Design the carrier for the solar laminate on a rover's rear deck. The laminate is flexible, 426 mm wide and 300 mm long, weighs 105 g and needs a flat, insulating base.

Datum: above the middle of the rear axle, y toward the rear. The laminate starts at y = -161. The carrier is bonded to a nylon frame whose bars reach x = ±130, on four 12 mm pads at x = ±104, y = 57 and -150. Four M4 thumb screws pass down at x = ±35.5, y = -23 and -98. The laminate's terminal, 6 mm across, points down at (101.5, -75).

The deck steers under another one, 16 mm above this part's underside. To leave room for a finger at full lock, it may reach no further forward than y = -163, and no wider than 500 mm. Sun, rain, knocks by hand. Two a year.

The laminate has no stiffness of its own, and people will lean on the deck's edge. Polycarbonate bends where acrylic would crack, and it insulates the terminal. A 1.5 mm sheet is routed to shape on a vacuum table, which needs no tool.

The sheet is 496 mm wide and starts at y = -162, inside both limits. The rear edge is an arc from y = 135 at the corners to 158 in the middle, so the longer middle strings of cells still lie on it. Corners have 3 mm radii.

Outside the frame, 118 mm hang free. Sheet and laminate weigh about 24 N/m², so the edge sags by about 1 mm if the sheet is held level at the frame. With a 0.5 mm laminate on top, 14 mm remain to the deck above.

The thumb screws get 5 mm holes, which leave room for the sheet's expansion in the sun. The terminal gets 8 mm.

The part in build123d (millimetres):

```python
"""Rear panel."""

import math
from build123d import *

END_W = 172
PLUG_BEND = 15.5
PANEL_W, PANEL_T = 496, 1.5
REAR_PANEL = (-162, 135, 158)
COLUMN = 35.5
REAR_STUDS = [(s * COLUMN, y) for y in (-23, -98) for s in (-1, 1)]
FRONT_LEAD, REAR_LEAD = ((s * (END_W / 2 + PLUG_BEND), -75) for s in (-1, 1))  # where the panels' leads go down
TERMINAL_HOLE = 8
UP, DOWN = (0, 0, 1), (0, 0, -1)


def broken(points):
    """The corners of an outline; one with a third number is chamfered by it."""
    out = []
    for before, here, after in zip(points[-1:] + points, points, points[1:] + points[:1]):
        if len(here) == 2:
            out.append(here)
        else:
            out += [tuple(h + (o - h) * here[2] / math.dist(here[:2], other[:2]) for h, o in zip(here[:2], other)) for other in (before, after)]
    return out


def half_section(points):
    """The sketch of a turned piece, from (radius, z) corners."""
    return Plane.XZ * Face(Wire.make_polygon(broken(points)))


def drilled(at, along, d, depth, **more):
    return dict(at=at, along=along, d=d, depth=depth, **more)


def bores(holes):
    """What drills, taps and reamers take away; threads stand at their major diameter."""
    tools = []
    for hole in holes:
        r, depth = hole.get("ream", hole["d"]) / 2, hole["depth"]
        mouth = [(hole["tap"] / 2, 0), (hole["tap"] / 2, hole["tap_depth"]), (r, hole["tap_depth"])] if "tap" in hole else [(r, 0)]
        outline = [(0, 0), *mouth, (r, depth), (0, depth + (0 if hole.get("flat") else 0.6 * r))]
        tools.append(Plane(hole["at"], z_dir=hole["along"]) * Solid.revolve(half_section(outline), 360, Axis.Z))
    return tools


def end_panel_outline(edge, corner, crown):
    half = PANEL_W / 2
    with BuildSketch() as outline:
        with BuildLine():
            Polyline((-half, corner), (-half, edge), (half, edge), (half, corner))
            ThreePointArc((half, corner), (0, crown), (-half, corner))
        make_face()
        fillet(outline.vertices(), 3)
    return outline.face()


def panel_holes(studs, lead):
    return [drilled((x, y, PANEL_T), DOWN, 5, PANEL_T) for x, y in studs] + [drilled((*lead, PANEL_T), DOWN, TERMINAL_HOLE, PANEL_T)]


outline = end_panel_outline(*REAR_PANEL)
studs = REAR_STUDS
lead = REAR_LEAD

with BuildPart() as panel:
    extrude(outline, PANEL_T, dir=UP)
    add(bores(panel_holes(studs, lead)), mode=Mode.SUBTRACT)

result = panel.part
```
